Give a small balancing robot its grip on smooth indoor floors. The tyre goes on a plastic rim 30 mm in diameter and 6 mm wide with edges rounded 0.3 mm. Round the rim's middle runs a groove, 27.6 mm in diameter at its floor, 2 mm wide there and 2.4 mm at the rim's surface. The axle should ride 18.5 to 19.5 mm above the floor. Each tyre carries 1.2 N in use and 25 N when someone leans on the robot, and passes up to 25 N mm of drive torque in both directions as the robot catches itself. It is fitted by hand without glue and can be replaced; 20,000 are needed yearly.

Grip comes first, so the tyre is natural rubber, pressed and cured in a two-plate mould. It is moulded 37.5 mm across and 6.5 mm wide. Bore and bead are 1 mm smaller than the rim and its groove, about 3.5% of stretch, which holds the tyre without glue. Stretching adds up to 0.8 mm to the diameter, so the axle rides at about 19 mm.

A bead in the rim's groove keeps the tyre from walking sideways. At both sides the bore opens out in a short cone.

The tread is crowned, 0.7 mm lower at the shoulders, so the car rolls on a narrow band and turns on the spot with less scrub. Seventy-two cross grooves, 0.3 mm deep, give edges that bite in the driving direction. They stop at a plain band 0.2 mm wide round the crown, where the mould parts, so the two halves need not line up groove to groove.

The part in FreeCAD (millimetres):

```python
"""Tyre."""

import math

import FreeCAD as App
import Part
from FreeCAD import Vector

TYRE_D, TYRE_W, TYRE_SHOULDER_D, TYRE_EDGE_R = 37.5, 6.5, 36.1, 0.5
TREAD_GROOVES, TREAD_GROOVE_R, TREAD_DEPTH, TREAD_SEAM_W = 72, 0.5, 0.3, 0.2
TYRE_STRETCH = 1  # bore and bead are this much under the rim
WHEEL_D = 30
WHEEL_W = 6
WHEEL_EDGE_R = 0.3
BEAD_D, BEAD_W, BEAD_FLANK = 27.6, 2, 0.2  # the tyre's bead in the rim's groove

O, X, Z = Vector(0, 0, 0), Vector(1, 0, 0), Vector(0, 0, 1)

half, crown, shoulder = TYRE_W / 2, TYRE_D / 2, TYRE_SHOULDER_D / 2
bore, bead = (WHEEL_D - TYRE_STRETCH) / 2, (BEAD_D - TYRE_STRETCH) / 2
crown_r = (half**2 + (crown - shoulder) ** 2) / (2 * (crown - shoulder))

# the shoulder's rounding touches the side face and the crown's arc
edge_z = half - TYRE_EDGE_R
edge_x = crown - crown_r + math.sqrt((crown_r - TYRE_EDGE_R) ** 2 - edge_z**2)
edge_a = math.asin(edge_z / (crown_r - TYRE_EDGE_R))
mid_a = (edge_a + math.pi / 2) / 2
edge_end = (edge_x + TYRE_EDGE_R * math.cos(edge_a), edge_z + TYRE_EDGE_R * math.sin(edge_a))
edge_mid = (edge_x + TYRE_EDGE_R * math.cos(mid_a), edge_z + TYRE_EDGE_R * math.sin(mid_a))

seat = [(edge_x, half), (WHEEL_D / 2 + WHEEL_EDGE_R, half), (bore, WHEEL_W / 2 - WHEEL_EDGE_R), (bore, BEAD_W / 2 + BEAD_FLANK), (bead, BEAD_W / 2)]

groove = Part.makeTorus(crown_r + TREAD_GROOVE_R - TREAD_DEPTH, TREAD_GROOVE_R, O, Z, 0, 360, 60)
groove = groove.rotated(O, Z, -30).rotated(O, X, 90).translated(Vector(crown - crown_r, 0, 0))
# the grooves stop at a seam round the crown
groove = groove.cut(Part.makeBox(2 * TYRE_D, TYRE_D, TREAD_SEAM_W, Vector(-TYRE_D, -TYRE_D / 2, -TREAD_SEAM_W / 2)))

points = [Vector(r, 0, z) for r, z in seat] + [Vector(r, 0, -z) for r, z in reversed(seat)]
top_mid, top_end = Vector(edge_mid[0], 0, edge_mid[1]), Vector(edge_end[0], 0, edge_end[1])
low_mid, low_end = Vector(edge_mid[0], 0, -edge_mid[1]), Vector(edge_end[0], 0, -edge_end[1])
profile = Part.Wire(Part.makePolygon(points).Edges + [
    Part.Arc(points[-1], low_mid, low_end).toShape(),
    Part.Arc(low_end, Vector(crown, 0, 0), top_end).toShape(),
    Part.Arc(top_end, top_mid, points[0]).toShape(),
])
tyre = Part.Face(profile).revolve(O, Z, 360)

grooves = []
for i in range(TREAD_GROOVES):
    grooves += groove.rotated(O, Z, (180 + 360 * i) / TREAD_GROOVES).Solids
tyre = tyre.cut(grooves)

result = tyre
Part.show(result)
```
